Needed 20 times a year, this part holds the small gear motor that tilts a crawler's camera ball from inside. The motor's shaft must lie 18 mm behind the tilt axis and parallel to it. The motor's face has a 4 mm boss, 0.8 mm high, and two M1.6 threads 9 mm apart. On the shaft's side, a gear of 31 mm diameter turns round the tilt axis, 2.5 mm beyond the motor's face. A 16 mm clutch plate, spring and nut on the same axis stand level with the part. The ball's cap, to which the part is fixed, has a 44 mm bore and a floor 6.5 mm beyond the motor's face. Ahead of the tilt axis the room belongs to the camera. At most the pinion sees 0.1 N m.

The load is tiny and the room is tight, so a flat plate is enough. It is 2 mm of 6061-T6, laser-cut, with the motor's holes drilled in a jig. That alone doesn't fix the gear centres: the plate's M2 screws have 0.2 mm of play in their 2.4 mm holes, more than the 0.125 mm between the tips and roots of the teeth. The plate is therefore shifted until the gear just rocks on the pinion, and only then screwed tight.

The outline is a segment of a 43.6 mm disc, which drops into the 44 mm bore with 0.2 mm of play all round. It stops 7 mm behind the tilt axis and leaves the front to the camera. A round bite of 9 mm radius clears the clutch by 1 mm.

Gear and pinion turn only 0.5 mm above the plate, and the pinion, 7 mm across its teeth, reaches over the heads of the two M1.6 motor screws. These are therefore countersunk, with their heads flush.

Two M2 screws on 4.5 mm spacers fix the plate to the cap, 10.5 mm behind the axis and 15.5 mm to either side. There the 4 mm spacers pass the gear's teeth with 1.2 mm to spare. A 4.1 mm hole locates the motor's boss.

The part in CadQuery (millimetres):

```python
"""Tilt plate."""

import cadquery as cq

CLEAR = {1.6: 1.8, 2: 2.4, 2.5: 2.9, 3: 3.4, 4: 4.5, 5: 5.5, 6: 6.6, 8: 8.5}
SUNK_HEAD = 2.24  # ISO 10642: the head is this many diameters across
BALL_D = 70
CAP_RING_BORE = 44
TILT_MODULE = 0.5
TILT_PINION = 12
TILT_GEAR = 60
TILT_CENTRES = TILT_MODULE * (TILT_PINION + TILT_GEAR) / 2
TILT_CLUTCH_PLATE_D = 16
TILT_PLATE = 2
TILT_POSTS = (-10.5, 15.5)
N20_HOLES = 9

TILT_PLATE_HOLES = [(TILT_POSTS[0], j * TILT_POSTS[1]) for j in (-1, 1)]
TILT_MOTOR_HOLES = [(-TILT_CENTRES, j * N20_HOLES / 2) for j in (-1, 1)]

plate = (
    cq.Workplane("XY")
    .circle(CAP_RING_BORE / 2 - 0.2)
    .extrude(TILT_PLATE)
    .cut(
        cq.Workplane("XY")
        .box(BALL_D, BALL_D, TILT_PLATE, centered=(False, True, False))
        .translate((TILT_POSTS[0] + 3.5, 0, 0))
    )
    .edges("|Z")
    .fillet(1.5)
    .faces(">Z")
    .workplane(origin=(0, 0, TILT_PLATE))
    .circle(TILT_CLUTCH_PLATE_D / 2 + 1)
    .cutThruAll()
    .pushPoints(TILT_PLATE_HOLES)
    .hole(CLEAR[2])
    .pushPoints([(-TILT_CENTRES, 0)])
    .hole(2 * 2.05)
    .pushPoints(TILT_MOTOR_HOLES)
    .cskHole(CLEAR[1.6], SUNK_HEAD * 1.6, 90)
)

result = plate
```
